This housing joins a frameless servo motor to its two bearing caps, in the spindle of a spin coater (150 a year). Heights are from its lower face.

- Stator: 49.96 mm across, from 18 to 54, bonded in. Its winding is 46 mm across below the stack and reaches down to 10.
- Lower cap: face at 0, spigot 47.97 mm, 6 high.
- Upper cap: face at 74, spigot 49.97 mm, 6 deep.
- Each cap has four M4 screws on a 60 mm circle, entering 8.4 mm.
- Motor leads leave at one side, at height 13, through a bush for an 8 mm hole. An M4 earth lug goes there too, between two cap screws.

The spindle is lowered through a 70.2 mm bore. Peak torque is 0.42 N m. The stator must not turn if its bond fails, and must be earthed. The bearings must line up at 7,000 rpm.

Both caps take their line from this tube, so its two bores, its outside and its top face are turned in one chucking. That works because the bore only steps inwards: 50 mm from the top down to height 18, then 48 mm. The 1 mm step is the shoulder on which the stator rests, and the winding still passes it with 1 mm a side.

The outside is 70 mm, which clears the 70.2 mm bore. The wall of 10 mm round the stator leaves 3 mm of metal on each side of the M4 cap threads, which are 10 mm deep. 6061 also carries the motor's heat outwards.

The 8 mm lead hole fits between the lower spigot and the shoulder. An M4 hole at height 45 takes a set screw that bears on the stack, to stop it turning and to earth it. The earth lug gets a flat 0.5 mm deep; its blind hole stops 0.9 mm short of the stator.

The model, in CadQuery:

```python
"""Motor housing. Tube in which the stator is bonded against a shoulder. Origin: its lower face."""

from math import cos, radians, sin
import cadquery as cq

PITCH = {2.5: 0.45, 3: 0.5, 4: 0.7, 5: 0.8, 6: 1.0}
TAP_RUN_OUT, DRILL_POINT = 3, 0.3  # in pitches; in diameters
EDGE = 0.5  # chamfer on turned edges
MOTOR_D, MOTOR_PCD, HOUSING_L, HOUSING_THREAD_L = 70, 60, 74, 10
STATOR_D = 50
STATOR_SEAT_H = 18
HOUSING_BORE = 48
LEAD_HOLE_D = 8
LEAD_HOLE_H = 13
STATOR_SCREW_H = 45
EARTH_PAD_H, EARTH_PAD_W, EARTH_PAD_R, EARTH_THREAD_L = 28, 12, MOTOR_D / 2 - 0.5, 5.5


def circle_of(pcd, count, start=0):
    return [(pcd / 2 * cos(radians(start + 360 * k / count)), pcd / 2 * sin(radians(start + 360 * k / count))) for k in range(count)]


MOTOR_SCREWS = circle_of(MOTOR_PCD, 4, 45)


def turned(points):
    """A turned piece from its closed half section (radius, height)."""
    return cq.Workplane("XZ").polyline(points).close().revolve(360, (0, 0, 0), (0, 1, 0))


def tap(d, depth):
    """Blind metric thread, down from the origin, with the tap drill three pitches deeper."""
    core = d - PITCH[d]
    drilled = depth + TAP_RUN_OUT * PITCH[d]
    return turned([(0, 0), (d / 2, 0), (d / 2, -depth), (core / 2, -depth),
                   (core / 2, -drilled), (0, -drilled - DRILL_POINT * core)])


r, seat, bore = MOTOR_D / 2, STATOR_D / 2, HOUSING_BORE / 2
housing = turned([(bore + EDGE, 0), (r - EDGE, 0), (r, EDGE), (r, HOUSING_L - EDGE), (r - EDGE, HOUSING_L), (seat + EDGE, HOUSING_L),
                  (seat, HOUSING_L - EDGE), (seat, STATOR_SEAT_H), (bore, STATOR_SEAT_H), (bore, EDGE)])

# motor screws, from both ends
screw_hole = tap(4, HOUSING_THREAD_L)
for x, y in MOTOR_SCREWS:
    housing = housing.cut(screw_hole.translate((x, y, HOUSING_L)))
    housing = housing.cut(screw_hole.mirror("XY").translate((x, y, 0)))

# lead hole and stator screw
housing = (
    housing.copyWorkplane(cq.Workplane("XZ", origin=(0, -r, 0)))
    .moveTo(0, LEAD_HOLE_H).circle(LEAD_HOLE_D / 2)
    .moveTo(0, STATOR_SCREW_H).circle(4 / 2)  # M4
    .cutBlind(-r / 2)
)

# earth pad and its thread
housing = housing.cut(cq.Workplane("XY").box(r, r, EARTH_PAD_W).translate((0, -EARTH_PAD_R - r / 2, EARTH_PAD_H)))
earth_hole = tap(4, EARTH_THREAD_L).rotate((0, 0, 0), (1, 0, 0), 90)
housing = housing.cut(earth_hole.translate((0, -EARTH_PAD_R, EARTH_PAD_H)))

result = housing
```
